Design the eye at the end of a spring balancer's rod, by which the balancer hangs on a robot's frame. It holds a sealed roller bearing, 55 mm outside and 34 mm wide, whose middle is the datum. On the frame's side a stud's foot begins 24 mm from there, and on the other side a cover at 24.5 mm. The bearing must not creep toward the frame. The rod is 40 mm across and ends square to the eye, with an M20 stud that projects 22 mm. It pulls with up to 20 kN at every move of the arm. With the balancer off the robot, the springs pull the eye with 5.6 kN against the end of a guide tube, which has a 50 mm bore and is 83 mm across. It works in dust and wash water; 500 a year.

A ring on a neck that flares into a collar is easily cast, and cast steel stands the pulsing pull better than grey iron would. The eye is cored, then faced and bored.

The bearing seat is 54.96 mm, a press fit. It ends on a 6 mm lip toward the frame, so the bearing can't walk that way. Over its faces the eye is 46 mm wide and clears the stud's foot by 1 mm. About 16 mm of metal surrounds the bearing.

The neck is 36 mm across and holds the M20 thread, 28 mm deep. Round the thread 704 mm² remain, or 28 MPa at 20 kN. The rod's face stands 78 mm from the bearing's middle, which leaves 12 mm between the drill's tip and the bearing seat.

At that face the neck widens to 56 mm. This collar is wider than the guide tube's bore and rests on its end when the balancer is taken off. The eye must stay on until the springs have come out of their can with it and a press holds them. Unscrewed sooner, it leaves them free to fling the rod, or the can's end once that is undone. So DANGER SPRINGS UNSCREW ONLY IN PRESS is stamped once round the collar's rim, which is 10 mm wide. The letters are 5 mm high, and 0.4 mm deep so that paint doesn't fill them.

CAD program (CadQuery, mm):

```python
"""Balancer eye."""

from math import atan2, degrees, hypot
import cadquery as cq

EYE_R = 44
EYE_HALF = 23
EYE_SHORT = 78
EYE_STOP = 56
WARNING = "DANGER SPRINGS UNSCREW ONLY IN PRESS"  # stamped once round the collar's rim
LETTER, STROKE, STAMP_DEEP = (3, 5), 0.5, 0.4  # width and height of a letter; width and depth of its strokes
# Each letter's strokes run from point to point; the points lie as on a number pad, with 7 at the top left
STROKES = {"A": "14863 46", "C": "9713", "D": "178621", "E": "9713 45", "G": "971365", "I": "82", "L": "713", "N": "1739",
           "O": "17931", "P": "17964", "R": "17964 53", "S": "974631", "U": "7139", "W": "71539", "Y": "759 52"}
ROLLER_OUTER, ROLLER_WIDE = 55, 34  # sealed double-row roller bearing SL04 5006 C3
HOUSED = 0.04  # taken off the bearing's 55 mm for its seat, which is P7
LEAD_IN = 1
STUD, STUD_DEEP, STUD_PITCH, STUD_DRILL = 20, 28, 2.5, 17.5


def eye_skin(reach, collar):
    """The neck flares to a collar."""
    eye = (
        cq.Workplane("XZ")
        .polyline([
            (0, -EYE_HALF), (35, -EYE_HALF), (36, 3 - EYE_HALF), (EYE_R - 1, 3 - EYE_HALF), (EYE_R, 0),
            (EYE_R - 1, EYE_HALF - 3), (36, EYE_HALF - 3), (35, EYE_HALF), (0, EYE_HALF),
        ])
        .close()
        .revolve(360, (0, 0, 0), (0, 1, 0))
        .edges(cq.selectors.RadiusNthSelector(-2))
        .fillet(5)
    )
    neck = (
        cq.Workplane("XY")
        .polyline([(20, 0), (20, 18), (reach - 26, 18), (reach - 10, collar / 2), (reach, collar / 2), (reach, 0)])
        .close()
        .revolve(360, (0, 0, 0), (1, 0, 0))
    )
    return eye.union(neck)


def stroke(start, end):
    """One stroke of a letter, between two points of its number pad."""
    (x0, y0), (x1, y1) = (((int(key) - 1) % 3 - 1, (int(key) - 1) // 3 - 1) for key in (start, end))
    x0, x1 = (x * (LETTER[0] - STROKE) / 2 for x in (x0, x1))
    y0, y1 = (y * (LETTER[1] - STROKE) / 2 for y in (y0, y1))
    return (
        cq.Workplane("XY")
        .box(hypot(x1 - x0, y1 - y0) + STROKE, STROKE, STAMP_DEEP + 1, centered=(True, True, False))
        .rotate((0, 0, 0), (0, 0, 1), degrees(atan2(y1 - y0, x1 - x0)))
        .translate(((x0 + x1) / 2, (y0 + y1) / 2, -STAMP_DEEP))
        .val()
    )


def stamp(body, text, rim):
    """Stamps a text once round the neck's axis, X; rim: a plane that touches the collar there."""
    step = 360 / (len(text) + 2)
    for k, letter in enumerate(text):
        if letter != " ":
            ends = [pair for line in STROKES[letter].split() for pair in zip(line, line[1:])]
            place = cq.Location((0, 0, 0), (1, 0, 0), step * (k + 1.5)) * cq.Location(rim)
            body = body.cut(cq.Workplane("XY").newObject([stroke(*pair).moved(place) for pair in ends]))
    return body


# bearing seat
seat_r = (ROLLER_OUTER - HOUSED) / 2
shoulder_r = (ROLLER_OUTER - 5) / 2
seat = (
    cq.Workplane("XZ")
    .polyline([
        (0, EYE_HALF), (seat_r + LEAD_IN, EYE_HALF), (seat_r, EYE_HALF - LEAD_IN), (seat_r, -ROLLER_WIDE / 2),
        (shoulder_r, -ROLLER_WIDE / 2), (shoulder_r, -EYE_HALF - 1), (0, -EYE_HALF - 1),
    ])
    .close()
    .revolve(360, (0, 0, 0), (0, 1, 0))
)

# rod stud
drill_end = EYE_SHORT - STUD_DEEP - 2 * STUD_PITCH
stud = (
    cq.Workplane("XY")
    .polyline([
        (EYE_SHORT, 0), (EYE_SHORT, STUD / 2), (EYE_SHORT - STUD_DEEP, STUD / 2), (EYE_SHORT - STUD_DEEP, STUD_DRILL / 2),
        (drill_end, STUD_DRILL / 2), (drill_end - 0.3 * STUD_DRILL, 0),
    ])
    .close()
    .revolve(360, (0, 0, 0), (1, 0, 0))
)

piece = eye_skin(EYE_SHORT, EYE_STOP).cut(seat).cut(stud)
result = stamp(piece, WARNING, cq.Plane(origin=(EYE_SHORT - 5, EYE_STOP / 2, 0), xDir=(0, 0, 1), normal=(0, 1, 0)))
```
